A pelvic belt of 38 mm webbing holds a child in a walker. We need the link between each end of the belt and the frame.

The frame offers a flat upright face with an M6 bolt hole and, 22 mm straight above it, an M5 thread for a star knob. The face ends 14 mm below the bolt and 12 mm behind it. The fitting turns on the bolt, so that it can point along the belt's pull anywhere from straight down to straight back, and the knob then clamps it by hand. It must not turn beyond these two ends.

The belt is sewn round the fitting, 1.5 mm thick per layer, and must not chafe. Reckon with 400 N, the child's whole weight on one side. Left and right sides are mirrored; one part for both would be welcome. 80 a year, cleaned with disinfectant.

A flat plate can be turned over, so one part serves both sides. It is 3 mm stainless 304, laser cut and tumbled; tumbling smooths the slot's edges for the webbing, and stainless needs no coating that would wear off there.

The webbing slot is 43 x 5 mm, room for a 38 mm belt. Outside it lies a bar 8 mm deep. Taken as a simple beam, 400 x 43 / 8 = 2,150 N mm on 32 mm³ gives 67 MPa, about a third of yield. One layer of the belt passes behind the plate. Drawn tight against the bar, it starts 21.5 mm from the bolt, and the face's farthest corner lies at √(12² + 14²) = 18.4 mm, so the belt clears the frame at every angle and the plate lies flat.

The bolt has a 6.6 mm hole. Round it, on a 22 mm radius, runs a curved slot 5.5 wide for the knob's stud. Its ends let the stud travel just 90°, so the slot is both clamp and stop. A rounded lobe of 30 mm radius leaves 5 mm of metal outside the slot.

The model, in CadQuery:

```python
"""Belt fitting. Swivels on its bolt into the belt's line of pull, and is clamped there by a knob in its curved slot."""

import math
import cadquery as cq

CUFF_SLOT = 5
ANCHOR_BOLT = 22
BELT_SWIVEL = 90  # the belt's fittings are set from straight down to straight back
WEB_W = 38
FITTING_T = 3
FITTING_SLOT_END = 23
FITTING_BAR = 8
CLEAR = {3: 3.4, 4: 4.5, 5: 5.5, 6: 6.6, 8: 9}


def sin(degrees):
    return math.sin(math.radians(degrees))


def cos(degrees):
    return math.cos(math.radians(degrees))


def polar(r, degrees):
    return r * cos(degrees), r * sin(degrees)


FITTING_END, FITTING_HALF = FITTING_SLOT_END + FITTING_BAR, WEB_W / 2 + 7


def strap_plate(corners):
    """Carries a strap along +x from a bolt at the origin. Its corners are (x, y, radius)."""
    plate = cq.Workplane("XY").polyline([(x, y) for x, y, _ in corners]).close().extrude(FITTING_T)
    for x, y, r in corners:
        plate = plate.edges(cq.selectors.NearestToPointSelector((x, y, FITTING_T / 2))).fillet(r)
    return (
        plate
        .pushPoints([(FITTING_SLOT_END - CUFF_SLOT / 2, 0)])
        .slot2D(WEB_W + CUFF_SLOT, CUFF_SLOT, 90)
        .cutThruAll()
        .pushPoints([(0, 0)])
        .circle(CLEAR[6] / 2)
        .cutThruAll()
    )


lobe, spare = ANCHOR_BOLT + 8, math.degrees((CLEAR[5] - 5) / 2 / ANCHOR_BOLT)
fitting = strap_plate([(-lobe, -10, 8), (12, -FITTING_HALF, 10), (FITTING_END, -FITTING_HALF, 5), (FITTING_END, lobe, 5), (-lobe, lobe, lobe)])

first, middle, last = [180 - a for a in (spare, BELT_SWIVEL / 2, BELT_SWIVEL - spare)]
inner, outer = ANCHOR_BOLT - CLEAR[5] / 2, ANCHOR_BOLT + CLEAR[5] / 2
curved_slot = (
    cq.Workplane("XY")
    .moveTo(*polar(outer, first))
    .threePointArc(polar(outer, middle), polar(outer, last))
    .tangentArcPoint(polar(inner, last), relative=False)
    .threePointArc(polar(inner, middle), polar(inner, first))
    .tangentArcPoint(polar(outer, first), relative=False)
    .close()
    .extrude(FITTING_T)
)

result = fitting.cut(curved_slot)
```
